Between each pair of neighbouring gripper jaws sits one plate that keeps both from lifting. Its seat on the body is z 0; the jaws run at ±60° from its centreline.

- Jaw shoulders slide just under z 0, 21.92 wide in all. A 12 mm neck, with a 0.5 mm radius at its foot, rises between plates to finger pads at z 8. Channels end at radius 53.5.
- Body, 14.5 mm to this side of each jaw's line: M5 threads at 24.5 and 47 along it from the axis, and a 3 mm dowel at 36 standing 3 mm proud.
- A 0.8 mm sheet cover lies on top, below the pads, with an M3 screw on the centreline at radius 21.
- A moving hub rises past the plate's inner edge, reaching radius 16.2 on the centreline.
- Leave access to an M6 mounting screw on the centreline at radius 47, in an 11 mm counterbore.
- Lift: 839 N from each jaw, half on this plate, plus finger tilt.
- Greased, open to dust. 1,200 a year.

Steel jaws rub along the underside, so the plate is 16MnCr5: laser-cut, milled, case-hardened and ground flat.

At 6.9 mm thick, plus the 0.8 cover, it ends 0.3 mm below the finger pads. Its edges stand 6.5 mm from each jaw's line, which clears the neck by 0.5 mm and covers 4.5 mm of shoulder. At the neck's foot a square lower edge would have nothing left of that gap: the 0.5 mm radius there ends right under it, and a plate slightly off its place would ride on it and bind the jaw. So the two lower edges along the jaws have a 0.4 mm chamfer, which gives the plate 0.4 mm of room there and leaves 4.1 mm of that shoulder to bear on.

Four M5 low-head screws share 839 N of direct lift from the two jaws. Their counterbores are 3.8 deep and leave 3.1 mm of steel under the heads, with a 0.2 mm radius at the floor against hardening cracks. That leaves 8.6 mm of flat floor for an 8.5 mm head, whose edge, bevelled 0.2 mm underneath, stays off the radius even when the screw takes up the 0.25 mm of play in its hole. A 0.5 mm radius would leave only 8.0 mm, and a head slightly off centre would sit on it askew.

One dowel fits a 3.1 hole, the other a slot 4.1 long pointing at it, so a small change in spacing after hardening doesn't matter. The fit can be loose because the flat underside does the guiding.

A 50 mm radius sweeps the outer edge back to about radius 31 on the centreline, well clear of the mounting screw.

The model, in CadQuery:

```python
"""Guide plate."""

import math
import cadquery as cq

HALF_SECTOR = 60
JAW_END_R = 53.5  # end of a closed jaw, and the flat under it
EDGE, CORNER = 0.4, 0.6  # chamfers on outer edges, and on upright corners
LEAD = 0.3  # chamfer at the mouth of a small hole
CBORE_ROOT = 0.2  # radius at a counterbore's floor, small enough for the screw's head to sit flat
DRILL_POINT = 140
BODY_D = 110
PLATE_T, PLATE_GAP, PLATE_ARM_W, PLATE_BEND = 6.9, 13, 40, 50
PLATE_IN_R = 18
PLATE_SCREWS = ((24.5, 14.5), (47, 14.5))
PLATE_HOLE_D, PLATE_CBORE_D, PLATE_CBORE_H = 5.5, 9, 3.8
DOWEL_AT = (36, 14.5)
DOWEL_HOLE_D, DOWEL_HOLE_H, DOWEL_SLOT_L = 3.1, 4, 4.1  # one hole, and one slot that points at it
COVER_SCREW_M = 3
COVER_SCREW_R = 21


def polar(radius, angle):
    return radius * math.cos(math.radians(angle)), radius * math.sin(math.radians(angle))


def turned(point, angle):
    """A point of the plan, turned about the axis."""
    c, s = polar(1, angle)
    return point[0] * c - point[1] * s, point[0] * s + point[1] * c


def in_sector(*places):
    """Places beside a jaw, at both ends of a sector that lies along +x."""
    return [turned((along, -side * across), side * HALF_SECTOR) for side in (-1, 1) for along, across in places]


def plate_blank():
    """A guide plate in a sector along +x, from one jaw to the next."""
    c, s = polar(1, HALF_SECTOR)
    inner = (PLATE_IN_R - s * PLATE_GAP / 2) / c
    corners = in_sector((inner, PLATE_GAP / 2), (JAW_END_R, PLATE_GAP / 2), (JAW_END_R, PLATE_ARM_W / 2))
    bend = (PLATE_ARM_W / 2 / s, 0)
    return (
        cq.Workplane("XY")
        .polyline([*corners[:3], bend, *corners[:2:-1]])
        .close()
        .extrude(PLATE_T)
        .edges(cq.selectors.NearestToPointSelector((*bend, PLATE_T / 2)))
        .fillet(PLATE_BEND)
        .intersect(cq.Workplane("XY").circle(BODY_D / 2).extrude(PLATE_T))
        .edges("|Z")
        .edges(">X or >Y or <Y")
        .chamfer(CORNER)
    )


plate = plate_blank().faces(">Z").edges().chamfer(EDGE)

# along the jaws, these clear the radius at the neck's foot
jaw_a, jaw_b = [
    cq.selectors.NearestToPointSelector((*place, 0)) for place in in_sector((DOWEL_AT[0], PLATE_GAP / 2))
]
plate = plate.faces("<Z").edges(jaw_a + jaw_b).chamfer(EDGE)

# screw holes
floor_z = PLATE_T - PLATE_CBORE_H
plate = (
    plate.faces(">Z")
    .workplane(origin=(0, 0, PLATE_T))
    .pushPoints(in_sector(*PLATE_SCREWS))
    .cboreHole(PLATE_HOLE_D, PLATE_CBORE_D, PLATE_CBORE_H)
    .edges("%CIRCLE")
    .filter(lambda e: abs(e.Center().z - floor_z) < LEAD and e.radius() > PLATE_HOLE_D / 2 + CBORE_ROOT)
    .fillet(CBORE_ROOT)
)
plate = (
    plate.faces(">Z")
    .workplane(origin=(0, 0, PLATE_T))
    .pushPoints([(COVER_SCREW_R, 0)])
    .hole(COVER_SCREW_M)
    .faces(">Z")
    .edges("%CIRCLE")
    .filter(lambda e: e.radius() < PLATE_CBORE_D)
    .chamfer(LEAD)
)

# dowel hole and slot, from below
hole, slot = in_sector(DOWEL_AT)
dowel_r = DOWEL_HOLE_D / 2
drill_tip = DOWEL_HOLE_H + dowel_r * math.tan(math.radians(90 - DRILL_POINT / 2))
dowel_hole = (
    cq.Workplane("XZ")
    .polyline([(0, 0), (dowel_r + LEAD, 0), (dowel_r, LEAD), (dowel_r, DOWEL_HOLE_H), (0, drill_tip)])
    .close()
    .revolve(360, (0, 0), (0, 1))
    .translate((*hole, 0))
)
dowel_slot = cq.Workplane("XY").center(*slot).slot2D(DOWEL_SLOT_L, DOWEL_HOLE_D, 90).extrude(DOWEL_HOLE_H)
plate = (
    plate.cut(dowel_hole)
    .cut(dowel_slot)
    .faces("<Z")
    .edges(
        cq.selectors.BoxSelector(
            (slot[0] - DOWEL_SLOT_L, slot[1] - DOWEL_SLOT_L, -1),
            (slot[0] + DOWEL_SLOT_L, slot[1] + DOWEL_SLOT_L, 1),
        )
    )
    .chamfer(LEAD)
)

result = plate
```
